A diagonal brace in a gym cage needs an end plate that fills the 8 mm gap between the brace and the flat side of a rail. The brace is a 45 mm square tube cut at a slant, so its end covers 80.5 mm along the rail and 45 mm in height, centred 73 mm from the axis of the single M10 bolt that holds the plate to the rail with 20 kN. Welding can shift that bolt's place by 3 mm either way along the rail, the brace must drain through the plate when it is coated, and the brace brings up to 540 N downward. The yearly need is 2,400, for indoor use.

The gap fixes the thickness at 8 mm, and the load is small: 540 N at 73 mm from the bolt bends the plate edgewise with 39 N m, or about 8 MPa. Mild steel S235 is enough.

The plate is 146 x 60 mm with 10 mm corners. It reaches 3 mm past the far edge of the brace and 7.5 mm above and below it, which leaves a ledge for the fillet weld. On the other side it runs 30 mm beyond the bolt's axis.

The bolt goes through a slot 17 mm long and 11 mm wide, lying along the rail. That gives the 3 mm of adjustment each way, and a washer bridges it. A 22 mm hole, 70 mm from the bolt, opens into the brace so that pretreatment liquid runs out. Everything is flat, so laser cutting finishes the shape before welding and powder coat.

CAD program (OpenSCAD, mm):

```openscad
// Brace plate.

$fn = 96;

plate_t = 8;
corner_r = 10;
m10_hole = 11;
slot_l = 17;                                      // slots under the washers take up the weldments' tolerance
drain_d = 22;
brace_plate_l = 146;
brace_plate_h = 60;
brace_plate_end = 30;
brace_drain = 70;

// Slot along x, centred, l long over its round ends
module slot(l, d) {
    hull()
        for (x = [-1, 1] * (l - d) / 2)
            translate([x, 0])
                circle(d = d);
}

module plate() {
    linear_extrude(plate_t)
        difference() {
            translate([brace_plate_l / 2 - brace_plate_end, 0])
                offset(r = corner_r)
                    offset(delta = -corner_r)
                        square([brace_plate_l, brace_plate_h], center = true);

            slot(slot_l, m10_hole);

            translate([brace_drain, 0])
                circle(d = drain_d);
        }
}

plate();
```
